Under the front of a cleaning robot, two sweeping brushes turn on upright gear-motor shafts. This part joins a shaft to its brush.

- Shaft: 6 mm, pointing down, with a flat that leaves 5.5 mm. It ends 33 mm above the floor; the flat covers its last 12 mm.
- The motor's 12 mm boss, round the shaft, ends 48 mm above the floor, and the part must not rub on it.
- Brush hub: it has a socket for a 12 mm hexagon and is pushed on from below until its floor, at 21 mm, meets the part. An M4 screw from below holds it and reaches 7 mm into the part.
- Torque: 0.35 N m in use, 1 N m when jammed, both ways.
- Staff change brushes from below, without seeing the end.
- Splashes and grit. 4,000 a year.

Since the hub wants a 12 mm hexagon, the part starts as 12 mm hexagon bar in 6061 aluminium, and only the ends and bores are turned. It is 25.5 mm long, from the hub's floor at 21 mm to 46.5 mm, which leaves 1.5 mm under the motor's boss.

From above, a 6.02 mm bore, 14 mm deep, takes 13.5 mm of shaft. Below it the M4 thread runs through the remaining 11.5 mm, more than the screw needs.

An M3 set screw presses on the shaft's flat, 40 mm above the floor, near the flat's middle. Jammed at 1 N m, the flat pushes on the edge of its 2 mm tip with about 1,000 / 1 = 1,000 N. The wall there is 3 mm thick, which gives the thread six turns.

The lower end is coned over 1.5 mm, so the hub finds it by feel.

The part in OpenSCAD (millimetres):

```openscad
// Brush driver. Its lower end is z = 0, which lies 21 mm above the floor; z points up.

$fn = 96;
eps = 0.01;

HUB_FLOOR = 21;
HEX = 12;  // across flats
BRUSH_DRIVER_TOP = 46.5;
BRUSH_SET_SCREW_Z = 40;

// Flats toward +y and -y.
module hexagon(across) {
    circle(d = across / cos(30), $fn = 6);
}

HEX_CORNER = 7;
BRUSH_DRIVER_L = BRUSH_DRIVER_TOP - HUB_FLOOR;
BRUSH_DRIVER_BORE = 14;

module brush_driver() {
    difference() {
        intersection() {
            rotate_extrude()
                polygon([
                    [0, 0],
                    [HEX / 2 - 0.5, 0],
                    [HEX_CORNER, 1.5],
                    [HEX_CORNER, BRUSH_DRIVER_L + eps],
                    [0, BRUSH_DRIVER_L + eps]
                ]);
            translate([0, 0, -eps])
                linear_extrude(BRUSH_DRIVER_L + eps)
                    hexagon(HEX);
        }
        translate([0, 0, BRUSH_DRIVER_L - BRUSH_DRIVER_BORE])
            cylinder(d = 6.02, h = BRUSH_DRIVER_BORE + eps);
        translate([0, 0, -eps])
            cylinder(d = 4, h = BRUSH_DRIVER_L + 2 * eps);
        translate([0, 0, BRUSH_SET_SCREW_Z - HUB_FLOOR])
            rotate([-90, 0, 0])
                cylinder(d = 3, h = HEX);
    }
}

brush_driver();
```
